This wheel returns a toothed belt at the free end of an axis. The belt's teeth face the wheel. Its pitch line must run at 50.93 mm radius, as on the drive pulley; the tooth tips lie 3.5 mm inside that line and the belt's back 1 mm outside. The belt is 25 mm wide.

Use two sealed ball bearings, 12 x 28 x 8 mm, side by side, with their joint on the belt's centre plane. They sit on a fixed pin in a fork with a 38 mm gap, whose floor is 60 mm from the axis. Spacers of 16 mm diameter reach the inner rings from both sides.

The wheel turns at 135 rpm in both directions, under 1 kN, or 3 kN in a crash. Surroundings are humid and dusty. Output is 12 a year.

Teeth aren't needed, since the wheel only turns the belt round. A smooth tread of 94.8 mm under the tooth tips keeps the pitch line where the drive pulley has it. Flanges of 106 mm stand 1 mm above the belt's back and leave 27 mm for its 25 mm width.

I turn it from 6061, 30 mm wide. Tread and bearing seat are cut in one chucking, so that they run true to each other.

Both bearings press in from the same side into a 27.98 mm seat, against a shoulder with a 24 mm hole. The shoulder is 7 mm thick, which centres the pair on the belt. A 29.4 x 1.3 mm groove behind them takes a standard circlip, with 5.6 mm of metal between it and the wheel's end. The openings on both sides let the spacers through to the inner rings.

The model, in CadQuery:

```python
"""Idler wheel. A flanged wheel on which the belt's teeth run; both bearings go in from the top, and a circlip follows them.
The axis is z; z = 0 is the wheel's end at the shoulder, and the belt's centre plane is z = 15."""

import cadquery as cq

PULLEY_W = 30
FLANGE_D = 106
FLANGE_T = 1.5
IDLER_D = 94.8
IDLER_BORE = 27.98
IDLER_WEB_BORE = 24
BEARING_W = 8
CLIP_GROOVE = 29.4
CLIP_SLOT = 1.3


def turned(points):
    """A solid of revolution about z, from (radius, z) points."""
    return cq.Workplane("XZ").polyline(points).close().revolve(360, (0, 0, 0), (0, 1, 0))


EDGE = 0.5  # lead-in
IDLER_SEAT = PULLEY_W / 2 + BEARING_W
CLIP_Z = PULLEY_W / 2 + BEARING_W + 0.1

rim, tread, seat = FLANGE_D / 2, IDLER_D / 2, IDLER_BORE / 2

result = turned([
    (IDLER_WEB_BORE / 2, 0), (rim, 0), (rim, FLANGE_T), (tread, FLANGE_T),
    (tread, PULLEY_W - FLANGE_T), (rim, PULLEY_W - FLANGE_T), (rim, PULLEY_W),
    (seat + EDGE, PULLEY_W), (seat, PULLEY_W - EDGE),
    (seat, CLIP_Z + CLIP_SLOT), (CLIP_GROOVE / 2, CLIP_Z + CLIP_SLOT), (CLIP_GROOVE / 2, CLIP_Z), (seat, CLIP_Z),
    (seat, PULLEY_W - IDLER_SEAT), (IDLER_WEB_BORE / 2, PULLEY_W - IDLER_SEAT),
])
```
